On a harrow's right-hand side, a 12 mm forward plate is welded square to the front of the boom. The corner between the plate's outer face and the boom's front face needs bracing.

Measure from that corner and from the boom's axis. The boom's front is flat from 40 mm below its axis to 40 mm above, and the plate covers that height. Along the plate there is 275 mm before a hitch leg; along the boom, 400 mm before a clamp.

A chain 443 mm out along the boom pulls back with up to 1.8 kN, which tries to open the corner. The brace is welded in, and must not collect mud or water. Quantity: 400 a year.

A triangle is the lightest way to hold a corner, and sheet is enough here. I use 4 mm S235, laser cut and folded once. The flat top runs 260 mm along the plate and 138 mm along the boom.

The load runs along the slanting edge, so that edge is folded down into a lip, 50 mm deep overall. If that edge took the whole moment, it would carry 1.8 kN × 443 mm / 138 mm / cos 28° = 6.5 kN. Over about 200 mm² that is 33 MPa.

The lip runs on a little past the triangle at both ends so that its inner face reaches boom and plate, which leaves an open wedge outside for the weld. Nothing closes the underside, so dirt drops out.

The top's square corner points at the weld between plate and boom. Left sharp, it would be held 2.5 mm off both by a 5 mm bead. So that corner is cut off, 10 mm along each edge, which clears the bead by 5 mm along both faces.

CAD program (OpenSCAD, mm):

```openscad
/*
Right stiffener. A triangular top with a lip folded down along its slanting edge, which is the x axis.

The origin is that edge's end at the boom, 138 mm out from the corner. z = 0 is the upper face, which lies 20 mm above the boom's axis.
*/

$fn = 96;

STIFF_L = 260;
STIFF_ROOT = 138;
STIFF_H = 50;
STIFF_SNIPE = 10; // cut off the top's square corner, along each edge, to clear the weld between plate and boom
SHEET_T = 4; // thickness
SHEET_R = 4; // inside radius of the bend
FOLD = SHEET_T + SHEET_R; // outside radius of the bend, as round as the brake leaves it
STIFF_FOLD = norm([STIFF_L, STIFF_ROOT]);
STIFF_TOP = [[0, 0], [STIFF_FOLD, 0], [pow(STIFF_ROOT, 2) / STIFF_FOLD, STIFF_ROOT * STIFF_L / STIFF_FOLD]];
STIFF_LIP = [-SHEET_R * STIFF_ROOT / STIFF_L, STIFF_FOLD + SHEET_R * STIFF_L / STIFF_ROOT]; // from the boom to the forward plate

function arc(r, from, to, steps = $fn / 4) =
    [for (i = [0 : steps]) let (a = from + (to - from) * i / steps) r * [cos(a), sin(a)]];

module top() {
    corner = STIFF_TOP[2];
    translate([0, 0, -SHEET_T])
        linear_extrude(height = SHEET_T)
            polygon([
                STIFF_TOP[0],
                STIFF_TOP[1],
                corner + (STIFF_TOP[1] - corner) * STIFF_SNIPE / STIFF_L,
                corner + (STIFF_TOP[0] - corner) * STIFF_SNIPE / STIFF_ROOT
            ]);
}

module bend() {
    translate([0, 0, -FOLD])
        rotate([90, 0, 90])
            linear_extrude(height = STIFF_FOLD)
                polygon(concat(arc(FOLD, 90, 180), arc(SHEET_R, 180, 90)));
}

module lip() {
    translate([STIFF_LIP[0], -FOLD, -STIFF_H])
        cube([STIFF_LIP[1] - STIFF_LIP[0], SHEET_T, STIFF_H - FOLD]);
}

union() {
    top();
    bend();
    lip();
}
```
